Please design the front end of a spring cylinder that balances a robot arm. It closes the barrel, takes the springs' thrust and holds the rod's bush. We build 20 a year.

Datum: the plane where the largest spring ends, with plus pointing out of the barrel. The barrel is a steel tube, 244 mm outside and 220 inside, which ends at +5 mm; the head never comes off it again.

Three springs sit one inside another. Their outside diameters are 212, 172 and 132 mm, their inside diameters 176, 138 and 106. They must not rub on each other. Together they push with up to 18 kN.

The bronze bush is 48 mm outside and 80 mm long. In front, the rod's eye comes back to +38 mm. Inside, the piston comes no nearer than -240 mm.

Everything here is round about one axis, so the head is turned in one piece from S235, which welds readily to the tube.

A 219.4 mm spigot centres it in the 220 mm bore. A rim of the tube's own 244 mm diameter meets the tube's end, where a weld carries the thrust.

The springs are kept apart by steps. Their diameters of 175, 137 and 105 mm are each 1 mm less than the spring's inside. Each step is 5 mm high, so the three springs end at 0, -5 and -10 mm.

The 80 mm bush cannot go outside, where only 38 mm is free. The front therefore stops at +28 mm, 10 mm short of the eye, and a 76 mm neck carries the rest of the bush inward to -52 mm. That neck stands inside the smallest spring with 15 mm to spare all round.

Through the 7 mm rim, 18 kN gives 18,000 / (π x 219 x 7) = 4 MPa of shear.

The part in build123d (millimetres):

```python
"""Balancer head."""

from build123d import *

BARREL_FRONT = 350
BARREL_FLOOR = 322
BARREL = (244, 12)
ROD_BUSH = (40, 48, 80)
NESTED_SPRINGS = {212: (18, 12, 880), 172: (17, 12, 595), 132: (13, 16, 605)}
SPRING_STEP = 5
BARREL_BORE = BARREL[0] - 2 * BARREL[1]
SPRING_PILOTS = [outside - 2 * wire - 1 for outside, (wire, *_) in NESTED_SPRINGS.items()]
SPRING_SEATS = [(d, SPRING_STEP * (k + rise)) for k, d in enumerate(SPRING_PILOTS) for rise in (0, 1)]
BALANCER_HEAD_PROFILE = [(ROD_BUSH[1], -52), (76, -52), (76, -SPRING_SEATS[-1][1]), *[(d, -z) for d, z in reversed(SPRING_SEATS)],
                         (BARREL_BORE - 2.6, 0), (BARREL_BORE - 0.6, 1), (BARREL_BORE - 0.6, 5), (BARREL[0], 5), (BARREL[0], 12), (200, 22),
                         (84, BARREL_FRONT - BARREL_FLOOR), (ROD_BUSH[1] + 2, BARREL_FRONT - BARREL_FLOOR), (ROD_BUSH[1], BARREL_FRONT - BARREL_FLOOR - 1)]
profile = BALANCER_HEAD_PROFILE

with BuildPart() as piece:
    with BuildSketch(Plane.XZ):
        Polygon(*[(d / 2, z) for d, z in profile], align=None)
    revolve(axis=Axis.Z)

result = piece.part
```
